A single-board computer sits on a rover's platform, and this part is the floor it stands on. The board is 85 × 56 × 1.4 mm with rounded corners. Its four holes are 2.7 mm wide, on 58 × 49 mm, the first 3.5 mm in from the datum corner along both edges. Parts on its underside are up to 1.3 mm deep. A memory card sticks out 2.5 mm from the middle of the short edge at x = 0, under the board, and must come out by fingernail. The supply plug enters the long edge at y = 0, 10.6 mm from the corner, and is 10.5 mm wide. M2.5 screws from a lid above pass through the board's holes into the platform and clamp everything. Ten a year are needed.

The screws clamp lid, board and floor in one stack, so the load has to pass through solid posts. Four posts of 6 mm rise 1.8 mm from a 1.6 mm floor, which clears the 1.3 mm of parts under the board. Their 3 mm holes let the M2.5 screws through to the platform.

The rim is 2 mm thick and stands 1 mm off the board, for an outline of 91 × 62 mm. It ends level with the board's underside, so the board drops in from above.

At the card's edge a notch 32 mm wide goes through rim and floor, 4 mm in under the board, so that a fingernail gets below the card. A 12 mm gap in the long rim gives the supply plug room. Such a shallow tray prints flat on its floor, solid in PETG, without supports.

The part in CadQuery (millimetres):

```python
"""Case tray."""

import cadquery as cq

M25_CLEAR = 3
PI_L = 85
PI_W = 56
PI_MARGIN = 3.5
PI_PITCH = (58, 49)
PI_HOLES = [(PI_MARGIN + i * PI_PITCH[0], PI_MARGIN + j * PI_PITCH[1]) for i in (0, 1) for j in (0, 1)]
PI_POWER_X = 10.6
CASE_WALL = 2
CASE_GAP = 1
CASE_SKIN = 1.6
TRAY_H = 3.4
POST_D = 6
POWER_WINDOW = 12
CARD_WINDOW = 32
CARD_UNDERCUT = 4


def slab(x, y, z):
    """A box between two values on each axis."""
    return cq.Workplane("XY", origin=(x[0], y[0], z[0])).box(x[1] - x[0], y[1] - y[0], z[1] - z[0], centered=False)


def rod(d, span, places):
    """Upright cylinders between two heights."""
    return cq.Workplane("XY", origin=(0, 0, span[0])).pushPoints(places).circle(d / 2).extrude(span[1] - span[0])


def case_block(margin, z=0):
    return (
        cq.Workplane("XY", origin=(PI_L / 2, PI_W / 2, z))
        .rect(PI_L + 2 * margin, PI_W + 2 * margin)
        .extrude(TRAY_H)
        .edges("|Z")
        .fillet(3 + margin)
    )


tray = (
    case_block(CASE_GAP + CASE_WALL)
    .cut(case_block(CASE_GAP, CASE_SKIN))
    .union(rod(POST_D, (CASE_SKIN, TRAY_H), PI_HOLES))
    .cut(rod(M25_CLEAR, (0, TRAY_H), PI_HOLES))
    # the card's finger notch goes through the floor, so that a nail gets under it; and a way for the supply plug
    .cut(slab((-CASE_GAP - CASE_WALL, CARD_UNDERCUT), ((PI_W - CARD_WINDOW) / 2, (PI_W + CARD_WINDOW) / 2), (0, TRAY_H)))
    .cut(slab((PI_POWER_X - POWER_WINDOW / 2, PI_POWER_X + POWER_WINDOW / 2), (-CASE_GAP - CASE_WALL, 0), (CASE_SKIN, TRAY_H)))
)

result = tray
```
